Grippers bolt to this part, the last one of a 10 kg robot arm. It sits on the output of the tool axis reducer.
- Gripper side, to ISO 9409-1-40-4-M6: four M6 on 40 mm at 45°, a 25 H7 recess, and a 6 H7 pin hole on the same circle.
- Reducer side: output 60 mm across, standing 3 mm proud of a fixed body 72 mm across; eight M4 threads on 50 mm, the first at 22.5°.
- The gripper's face may stand at most 15 mm ahead of the output's face, as every millimetre loads the wrist.
- Torque peaks at 66 N m, with 300 N across the face.
- Grippers are changed often; coolant splashes the joint.
- A mark must show the axis's zero position, in line with a dot on the wrist body, which then lies opposite the pin hole.
- 400 a year.

Threads that see many gripper changes and a flange that must stay thin both point to steel. C45 is turned for the two centring fits, then drilled, tapped, reamed and blackened.

The gripper's face stands 11 mm ahead of the reducer. That is enough for M6 threads right through, a 25 mm recess 6 mm deep, and M4 heads sunk 5 mm so that the face stays clear. Between an M6 thread and the nearest counterbore 3 mm of metal remains.

At 3 kN each, the eight M4 screws hold 8 × 3,000 × 0.15 × 0.025 = 90 N m by friction. The torque and the 300 N across the face together ask for 66 + 300 × 0.025 = 74 at most. Both faces must be degreased before assembly, as blackened steel comes oiled: at a friction of 0.1 the screws would hold only 60.

The outside is 72 mm, like the reducer's body, so grippers centre in the recess, not on the rim. A lip 2 mm deep reaches back over the 60 mm output, centres the flange and leaves only a 1 mm gap for splashes. A drilled dot on the rim marks zero.

The model, in CadQuery:

```python
"""Tool flange."""

import cadquery as cq

HAND = 113  # wrist centre to the tool face
LEAD_IN = 0.5
MARK_D, MARK_DEPTH, MARK_EDGE = 3, 2, 4  # zero marks, and their distance from the joint's gap
M4_CLEAR, M4_SINK = 4.5, 8
BODY_D, OUT_D, OUT = 72, 60, 39
OUT_BOLTS_PCD, OUT_BOLTS_COUNT, OUT_BOLTS_START = 50, 8, 22.5
BODY_FACE = 63

TOOL_THICK = HAND - BODY_FACE - OUT
TOOL_BOLTS_PCD, TOOL_BOLTS_COUNT, TOOL_BOLTS_SIZE, TOOL_BOLTS_START = 40, 4, 6, 45
TOOL_RECESS, TOOL_PIN = 25, 6
PIN_DEPTH = 6

body_r, out_r = BODY_D / 2, OUT_D / 2
recess_r, bore_r = TOOL_RECESS / 2, (TOOL_RECESS - 7) / 2

# The half section (radius, height), with lead-ins on the ends
flange = (
    cq.Workplane("XZ")
    .polyline([
        (body_r - LEAD_IN, -2),
        (body_r, -2 + LEAD_IN),
        (body_r, TOOL_THICK - LEAD_IN),
        (body_r - LEAD_IN, TOOL_THICK),
        (recess_r + LEAD_IN, TOOL_THICK),
        (recess_r, TOOL_THICK - LEAD_IN),
        (recess_r, TOOL_THICK - 6),
        (bore_r, TOOL_THICK - 6),
        (bore_r, 0),
        (out_r, 0),
        (out_r, -2 + LEAD_IN),
        (out_r + LEAD_IN, -2),
    ])
    .close()
    .revolve(360, (0, 0), (0, 1))
)

# Counterbored holes to the drive, and tapped holes for the tool
flange = (
    flange.faces(">Z").workplane(origin=(0, 0, TOOL_THICK))
    .polarArray(OUT_BOLTS_PCD / 2, OUT_BOLTS_START, 360, OUT_BOLTS_COUNT)
    .cboreHole(M4_CLEAR, M4_SINK, 5)
)
flange = (
    flange.faces(">Z").workplane(origin=(0, 0, TOOL_THICK))
    .polarArray(TOOL_BOLTS_PCD / 2, TOOL_BOLTS_START, 360, TOOL_BOLTS_COUNT)
    .hole(TOOL_BOLTS_SIZE)
)

# Reamed pin hole, with the drilled core below it
pin_r = TOOL_PIN / 2
core = pin_r - 0.1
deep = PIN_DEPTH + 1.5
pin_hole = (
    cq.Workplane("XZ", origin=(0, -TOOL_BOLTS_PCD / 2, TOOL_THICK))
    .polyline([(0, 0), (pin_r, 0), (pin_r, -PIN_DEPTH), (core, -PIN_DEPTH), (core, -deep), (0, -deep - 0.6 * core)])
    .close()
    .revolve(360, (0, 0), (0, 1))
)

# Zero mark on the rim
mark_r = MARK_D / 2
tool_mark = (
    cq.Workplane("XY", origin=(0, body_r, MARK_EDGE - 2))
    .polyline([(0, 1), (mark_r, 1), (mark_r, -MARK_DEPTH), (0, -MARK_DEPTH - 0.6 * mark_r)])
    .close()
    .revolve(360, (0, 0), (0, 1))
)

result = flange.cut(pin_hole).cut(tool_mark)
```
